- Clamps a power cable's rubber grommet on a servo motor and takes the cable's pull, 50 N.
- Datum: the motor's flat z = 0, the middle of the wire slot; y rearward.
- Threads: M2.5, 3.7 deep, at (±11.5, 0), for screws 6 long with 5 mm heads.
- Cable: 8 mm, leaves straight toward -y with its axis at z = 5.8. A brass ring, 9.4 across and 2.5 long, is crimped on it.
- Grommet: a sealing bead follows this part's edge and must end 1.2 mm high; it pushes up with an estimated 100 N. From the screws to the front it is made taller, by 0.6° or about 0.15 mm, to make up for this part's bending. A bush 4.7 long round the cable must be squeezed to R5.6.
- Inside, four wires of 1.7 mm turn down to the slot.
- Another cap stands behind, from y = 7.3. Its 7 mm cable bends round this part's rear corner on the -x side, with its axis about 5 mm over the flat and through (-16.6, 7.2) and (-21, -1.2). Height limit z = 20.
- About 100 °C, near mains voltage.
- 10,000 a year.

The cap is a stiff hood that must come cheaply out of a plain two-part mould. PA6 with 30% glass gives the stiffness, V0 the flame rating. Every cable opening is an arch open to the foot, flared by 3°, so no slide is needed.

Two heels, 1.2 mm high, stand on the metal under the screws. They fix the bead's height there however hard the screws are driven. The front edge, 15 mm ahead, still bends up by about 0.15 mm, which the taller bead makes up. With the 1.8 mm ear above, 3 mm of each screw is left for the thread.

The front wall's arch is R5.6. Behind the bush stands a rib 1.4 mm thick with an arch of only R4.1. The brass ring, R4.7, lies behind it and catches on 0.6 mm of rib, so a pull ends there and not in the wires.

The height follows: 4.6 mm to the cable's axis, 5.6 for the arch and a 1.6 mm wall make 11.8, or 13 over the flat. The plan is 29 × 20.5 mm, which leaves 1.8 mm to the other cap. The sides lean in by 15° to clear that cap's cable.

CAD program (CadQuery, mm):

```python
"""Power cap. z = 0 is its edge, 1.2 above the motor's flat; the heels reach down to the flat."""

import math
import cadquery as cq

HALF = 30
CORE_SLOPE = math.tan(math.radians(3))  # flare of the cable's arches
SMALL_HOLE = 2.9
FOOT_GAP = 1.2
CAP_WALL, CAP_RIB, CAP_EAR, CAP_R = 1.6, 1.4, 1.8, 1.2
NOTCH_R = 2.8
HEEL_FROM = 2.2
HEEL_INSET = 0.15
GROMMET_LEN = 4.7
CAP_RIB_AT = GROMMET_LEN + 0.1
STOP_AT = CAP_RIB_AT + CAP_RIB
EDGE, FRONT, REAR = 14.5, -15, 5.5
LEAN_FRONT, LEAN_SIDE, LEAN_REAR = 3, 15, 4
HEIGHT = 11.8
CABLE, AXIS, ARCH = 8, 4.6, 5.6
SCREW = (11.5, 0)
DRAFT = 1  # of the notches and heels, which narrow downward


def slope(angle):
    return math.tan(math.radians(angle))


def outline(points):
    """A closed outline; a third number rounds that corner."""
    flat = cq.Sketch().polygon([point[:2] for point in points + points[:1]])
    for x, y, *radius in points:
        if radius:
            flat = flat.reset().vertices(cq.NearestToPointSelector((x, y, 0))).fillet(radius[0])
    return flat.reset()


def hood(inset=0):
    """The cap's outer shape or, with an inset, the room under it."""
    top = HEIGHT - inset
    edge, front, rear = EDGE - inset, FRONT + inset, REAR - inset
    top_edge = edge - top * slope(LEAN_SIDE)
    across = (
        cq.Workplane("XZ")
        .polyline([(-edge, 0), (edge, 0), (top_edge, top), (-top_edge, top)])
        .close()
        .extrude(HALF, both=True)
    )
    along = (
        cq.Workplane("YZ")
        .polyline([(front, 0), (rear, 0), (rear - top * slope(LEAN_REAR), top), (front + top * slope(LEAN_FRONT), top)])
        .close()
        .extrude(HALF, both=True)
    )
    return across.intersect(along)


def softened(solid, radius):
    """All edges rounded but those at the foot."""
    return solid.edges("not <Z").fillet(radius)


def arch(radius, depth):
    """Round the cable's axis, and down to the cap's foot."""
    flare = radius + AXIS * CORE_SLOPE
    return (
        cq.Workplane("XZ", origin=(0, FRONT, 0))
        .moveTo(-radius, AXIS)
        .lineTo(-flare, 0)
        .lineTo(flare, 0)
        .lineTo(radius, AXIS)
        .threePointArc((0, AXIS + radius), (-radius, AXIS))
        .close()
        .extrude(-depth)
    )


def screw_notch(start, end, grow=0):
    """The room for one screw's head, from z = start up to end."""
    x, y = SCREW
    r = NOTCH_R + grow + (end - start) * slope(DRAFT)  # at its wide upper end
    rear = y + 12 if grow else y + r
    plan = outline([(x - r, y - r, r - 0.05), (x + 8, y - r), (x + 8, rear), (x - r, rear, r - 0.05)])
    return cq.Workplane("XY", origin=(0, 0, end)).placeSketch(plan).extrude(start - end, taper=DRAFT)


def heel():
    """The foot that one screw clamps: from before the screw to the cap's rear corner."""
    x, y = SCREW
    edge, rear = EDGE - HEEL_INSET, REAR - HEEL_INSET
    plan = outline([(x - HEEL_FROM, y - HEEL_FROM, 1), (edge, y - HEEL_FROM, 0.5), (edge, rear, CAP_R), (x - HEEL_FROM, rear, 0.5)])
    return cq.Workplane("XY").placeSketch(plan).extrude(-FOOT_GAP, taper=DRAFT)


# The room under the cap
wall = screw_notch(0, HEIGHT, CAP_WALL)
rib = (
    cq.Workplane("YZ", origin=(0, FRONT, 0))
    .polyline([(CAP_RIB_AT + 0.1, 0), (STOP_AT - 0.1, 0), (STOP_AT, HEIGHT), (CAP_RIB_AT, HEIGHT)])
    .close()
    .extrude(HALF, both=True)
)  # between the grommet and the stop ring
room = hood(CAP_WALL).cut(wall).cut(wall.mirror("YZ")).cut(rib)

# The cap with its notches and heels
notch = screw_notch(CAP_EAR, HEIGHT + 1)
foot = heel()
part = (
    softened(hood(), CAP_R)
    .cut(notch)
    .cut(notch.mirror("YZ"))
    .union(foot)
    .union(foot.mirror("YZ"))
)

for cell in room.solids().vals():
    part = part.cut(softened(cq.Workplane(obj=cell), 0.5))
part = part.cut(arch(ARCH, CAP_RIB_AT)).cut(arch(CABLE / 2 + 0.1, STOP_AT))
for side in (-1, 1):
    part = part.cut(
        cq.Solid.makeCone(
            SMALL_HOLE / 2 + 0.04,
            SMALL_HOLE / 2 - 0.04,
            FOOT_GAP + CAP_EAR,
            pnt=cq.Vector(side * SCREW[0], SCREW[1], -FOOT_GAP),
        )
    )

result = part
```
